Two welded side frames of a shipping stand are joined by cross rails that must unbolt. This part ends a rail and meets the flat inner face of a post, 200 mm wide.

Datum: the centre of the post's hole pattern, which is four 13.5 mm holes at (±50, ±90) for M12 bolts. The rail, a 75 x 100 mm hollow section, is welded on with its centre 55 mm to one side and 73 mm down. It covers one hole, so three bolts are used. An upright gusset, 8 mm thick, stands on the rail 79 mm to the same side and reaches 97 mm above the datum. At the rail's other end everything is mirrored.

If the stand is set down unevenly, one corner can hang 4.2 kN on the joint. 600 a year, four per stand.

One plate should serve both hands. So it is symmetrical and has all four holes, although the rail always hides one of them. That saves a second part number and cannot be fitted the wrong way round.

The width is the post's, 200 mm. The height of 260 mm takes in the rail, whose lower edge is 123 mm below the datum, and leaves 7 mm there for the weld. Above, it backs the whole gusset. The rail hangs to one side of the three bolts, so the most loaded one takes about 2.2 kN of the 4.2 kN in shear.

It is 10 mm thick, laser cut from S235 with its 13.5 mm holes and 3 mm corners, and painted after it is welded to the rail.

The model, in build123d:

```python
"""End plate."""

import math
from functools import cache
from typing import NamedTuple
from build123d import *

ADD = Mode.ADD
CUT = Mode.SUBTRACT
ALONG_Z = Plane.XY


def corners(width, height):
    return tuple((a * width / 2, b * height / 2) for a, b in ((1, 1), (-1, 1), (-1, -1), (1, -1)))


class Holes(NamedTuple):
    """Plain or tapped holes from the level mouth to the level end; a pitch makes them threads."""
    on: Plane
    spots: tuple
    d: float
    mouth: float
    end: float
    pitch: float = 0
    blind: bool = False


CLEARANCE = {3: 3.4, 4: 4.5, 5: 5.5, 6: 6.6, 8: 9, 10: 11, 12: 13.5, 16: 17.5}  # ISO 273
END_PLATE = (200, 260, 10)
FRAME_HOLES = corners(100, 180)


def outline(points, on=Plane.XY):
    """A closed sketch through (x, y) or (x, y, corner radius)."""
    flat = [Vector(p[0], p[1]) for p in points]
    ends = []
    for k, p in enumerate(points):
        here, radius = flat[k], p[2] if len(p) > 2 else 0
        back, ahead = (flat[k - 1] - here).normalized(), (flat[(k + 1) % len(flat)] - here).normalized()
        half = math.acos(max(-1, min(1, back.dot(ahead)))) / 2
        run = radius / math.tan(half)
        ends.append((here + back * run, here + (back + ahead).normalized() * (radius / math.sin(half) - radius) if radius else None, here + ahead * run))
    with BuildSketch(on) as sketch:
        with BuildLine():
            for k, (start, middle, end) in enumerate(ends):
                if middle is not None:
                    ThreePointArc(start, middle, end)
                Line(end, ends[(k + 1) % len(ends)][0])
        make_face()
    return sketch.sketch


def oblong(width, height, radius=0):
    return [(x, y, radius) for x, y in corners(width, height)]


def turned(profile, on=ALONG_Z, mode=ADD):
    """Revolves (diameter, level[, corner radius]) about the plane's normal."""
    revolve(outline([(p[0] / 2, *p[1:]) for p in profile], Plane(on.origin, on.x_dir, -on.y_dir)), Axis(on.origin, on.z_dir), mode=mode)


def prism(shape, start, end, on=ALONG_Z, mode=ADD, edge=0, bevel=0, taper=0):
    """Extrudes an outline, or a sketch drawn on XY, between two levels; edge rounds the rims of both ends, bevel chamfers them."""
    sketch = on.offset(start) * (outline(shape) if isinstance(shape, list) else shape)
    with BuildPart() as solid:
        extrude(sketch, abs(end - start), on.z_dir * math.copysign(1, end - start), taper=taper)
        if edge or bevel:
            rims = solid.edges().group_by(Axis(on.origin, on.z_dir))
            fillet(rims[0] + rims[-1], edge) if edge else chamfer(rims[0] + rims[-1], bevel)
    add(solid.part, mode=mode)


def place(on, level, way=1, turn=0, spot=(0, 0)):
    """Where a piece stands whose z lies along the plane's normal (way 1) or against it."""
    return on.location * Pos(*spot, level) * Rot(0, 0, turn) * Rot(0 if way > 0 else 180, 0, 0)


def tap_drill(holes):
    return round(holes.d - holes.pitch + 0.001, 1) if holes.d < 14 else holes.d - holes.pitch


def drill(*sets):
    """Blind holes end in the drill's point; under a blind thread the drill goes three pitches on."""
    tools = []
    for holes in sets:
        depth, core = abs(holes.mouth - holes.end), tap_drill(holes)
        profile = [(0, 0), (holes.d, 0), (holes.d, -depth)]
        if holes.blind:
            depth += 3 * holes.pitch
            profile += [(core, -abs(holes.mouth - holes.end)), (core, -depth)] if holes.pitch else []
            depth += core / 2 * math.tan(math.radians(31))
        with BuildPart() as tool:
            turned(profile + [(0, -depth)])
        tools += [place(holes.on, holes.mouth, holes.mouth - holes.end, spot=spot) * tool.part for spot in holes.spots]
    add(tools, mode=CUT)


@cache
def make_end_plate():
    with BuildPart() as plate:
        prism(oblong(*END_PLATE[:2], 3), 0, END_PLATE[2])
        drill(Holes(ALONG_Z, FRAME_HOLES, CLEARANCE[12], END_PLATE[2], 0))
    return plate.part


result = make_end_plate()
```
